- Closes a pool robot's dry motor box at 5 m depth (0.5 bar) and carries the pump.
- Datum: the box's rim, z = 0, centred. Opening 84 x 270 mm, corner radius 10; flange 110 x 296. A 3 mm O-ring lies in the rim, its centreline 4 mm outside the opening.
- 3.5 mm screws: x ±51.2 at y ±22, ±72, ±120; y ±144.2 at x ±22.
- Below: a 1.6 kg pump motor, face at z -3, 4.2 mm screws at ±28.5, ±28.5. A seal housing 40 mm across rises through the centre to z 11; its 52 mm flange is clamped underneath.
- Circuit board: top at z -6, 2.9 mm screws at x ±32, y -43 and -125.
- Cable socket: M16, at (20, 96).
- Above: pump ring feet at z 14.7, 4.2 mm screws at ±37.5, ±37.5.
- 8,000 a year.

Water presses on the lid with 49 kPa x 92 x 278 mm, or 1,250 N, and it must stay flat on the O-ring. I mould it in glass-filled PP, which is stiff and takes up hardly any water.

The plate is 3 mm thick. A rib follows the O-ring, and a cross rib joins each pair of side screws, all about 8 mm high. A cross rib carries 50 mm of lid over a 92 mm span: 2.6 N m, or about 36 MPa at its crest, in compression.

Only the seal housing and the socket pierce the sealed area. The pump's screws end blind in bosses that rise above the plate, and the pump ring's screws stop at the plate's top. The board's bosses hang 6 mm below it.

A collar thickens the 40 mm hole so that the housing's seal has a deep bore, with a lead-in below. A 4 mm lip underneath finds the box's opening.

The model, in FreeCAD:

```python
"""Box lid. A rib over the O-ring and a cross rib at each pair of screws keep it flat. The box's rim, the brief's z = 0, lies at z = 190.3 here."""

import math
import FreeCAD as App
import Part
from FreeCAD import Vector

WALL = 3
BOX_X = 45
BOX_Y = 138
LID_Z = 190.3
FLANGE_X, FLANGE_Y, LID_RIB = 55, 148, 8
LID_ROWS, LID_END_X, LID_SCREW_OUT = (22, 72, 120), 22, 6.2     # sixteen screws, just outside the O-ring
HOUSING_D = 40
HOUSING_FLANGE_T = 3
PUMP_Z, PUMP_SCREW, LEG = LID_Z - HOUSING_FLANGE_T, 28.5, 37.5
LEG_Z = 205
SOCKET = (20, 96)
BOARD_Y = -84
BOARD_Z = LID_Z - 6
BOARD_HOLE = (32, 41)
PILOT = {2.9: 2.3, 3.5: 2.8, 4.2: 3.4}          # cored holes for thread-forming screws
CLEAR = {2.9: 3.2, 3.5: 3.9, 4.2: 4.6}
BOTH = (1, -1)


def tan(degrees):
    return math.tan(math.radians(degrees))


def four(x, y):
    return [(i * x, j * y) for i in BOTH for j in BOTH]


def at(shape, places):
    """Copies of a shape, one at each (x, y)."""
    return [shape.translated(Vector(x, y, 0)) for x, y in places]


def pin(d, root, tip, draft=0.6):
    """A round boss or core pin along z, d across at its root and narrowing toward its tip."""
    length = abs(tip - root)
    return Part.makeCone(d / 2, d / 2 - length * tan(draft), length, Vector(0, 0, root), Vector(0, 0, math.copysign(1, tip - root)))


def pilot(screw, mouth, end):
    """The cored hole for a thread-forming screw."""
    return pin(PILOT[screw] + 0.1, mouth, end, 0.55)


def rounded(length, width, r, z):
    """A closed rectangular outline at height z, with corner radius r."""
    x, y = length / 2 - r, width / 2 - r
    centres = [Vector(x, y, z), Vector(-x, y, z), Vector(-x, -y, z), Vector(x, -y, z)]
    if not r:
        return Part.makePolygon(centres + centres[:1])
    arcs = [Part.Arc(Part.Circle(c, Vector(0, 0, 1), r), k * math.pi / 2, (k + 1) * math.pi / 2)
            for k, c in enumerate(centres)]
    edges = []
    for arc, following in zip(arcs, arcs[1:] + arcs[:1]):
        edges += [arc.toShape(), Part.LineSegment(arc.EndPoint, following.StartPoint).toShape()]
    return Part.Wire(edges)


def slab(length, width, r, root, tip, draft=0.6):
    """A rib, pad or pocket along z, narrowing from root to tip."""
    inset = abs(tip - root) * tan(draft)
    return Part.makeLoft([rounded(length, width, r, root),
                          rounded(length - 2 * inset, width - 2 * inset, r - inset if r else 0, tip)], True, True)


def box_ring(out, root, tip, draft=0.6):
    """The motor box's outline at its rim, made larger by out."""
    return slab(2 * (BOX_X + out), 2 * (BOX_Y + out), 13 + out, root, tip, draft)


LID_TOP = LID_Z + WALL
LID_SCREWS = ([p for y in LID_ROWS for p in four(BOX_X + LID_SCREW_OUT, y)]
              + four(LID_END_X, BOX_Y + LID_SCREW_OUT))

top = LID_TOP + LID_RIB
pump_screws = four(PUMP_SCREW, PUMP_SCREW)
legs = four(LEG, LEG)
board_holes = [(x, BOARD_Y + y) for x, y in four(*BOARD_HOLE)]

lid = Part.Face(rounded(2 * FLANGE_X, 2 * FLANGE_Y, 16, LID_Z)).extrude(Vector(0, 0, WALL))
bodies = [
    box_ring(-WALL - 0.3, LID_Z, LID_Z - 4, 3).cut(box_ring(-WALL - 2.3, LID_Z - 4, LID_Z, 1)),
    box_ring(2, LID_TOP, top, 1).cut(box_ring(-0.2, top, LID_TOP, 1)),
]
bodies += at(slab(2 * BOX_X + 2, 2.3, 0, LID_TOP, top - 0.2, 1), [(0, side * y) for y in LID_ROWS for side in BOTH])
bodies += at(slab(2.3, BOX_Y + 1 - LID_ROWS[-1], 0, LID_TOP, top - 0.4, 1),
             four(LID_END_X, (LID_ROWS[-1] + BOX_Y + 1) / 2))
bodies.append(pin(HOUSING_D + 6.2, LID_TOP, top - 2))                       # collar round the seal housing
bodies += at(pin(8.8, LID_TOP, LEG_Z), pump_screws + legs)
bodies += at(pin(8.8, LID_Z, PUMP_Z), pump_screws)
bodies += at(pin(6.4, LID_Z, BOARD_Z), board_holes)
lid = lid.multiFuse(bodies).removeSplitter()

holes = at(Part.makeCylinder(CLEAR[3.5] / 2, WALL, Vector(0, 0, LID_Z)), LID_SCREWS)
holes += at(Part.makeCylinder(8.15, WALL, Vector(0, 0, LID_Z)), [SOCKET])   # M16 panel hole
holes += [
    Part.makeCone(HOUSING_D / 2 + 0.7, HOUSING_D / 2 + 0.13, 1.2, Vector(0, 0, LID_Z)),
    Part.makeCone(HOUSING_D / 2 + 0.13, HOUSING_D / 2 + 0.05, top - LID_Z - 1.2, Vector(0, 0, LID_Z + 1.2)),
]
holes += at(pilot(4.2, PUMP_Z, LEG_Z - 2.5), pump_screws)
holes += at(pilot(4.2, LEG_Z, LID_TOP), legs)
holes += at(pilot(2.9, BOARD_Z, LID_Z + 0.9), board_holes)

result = lid.cut(holes)
Part.show(result)
```
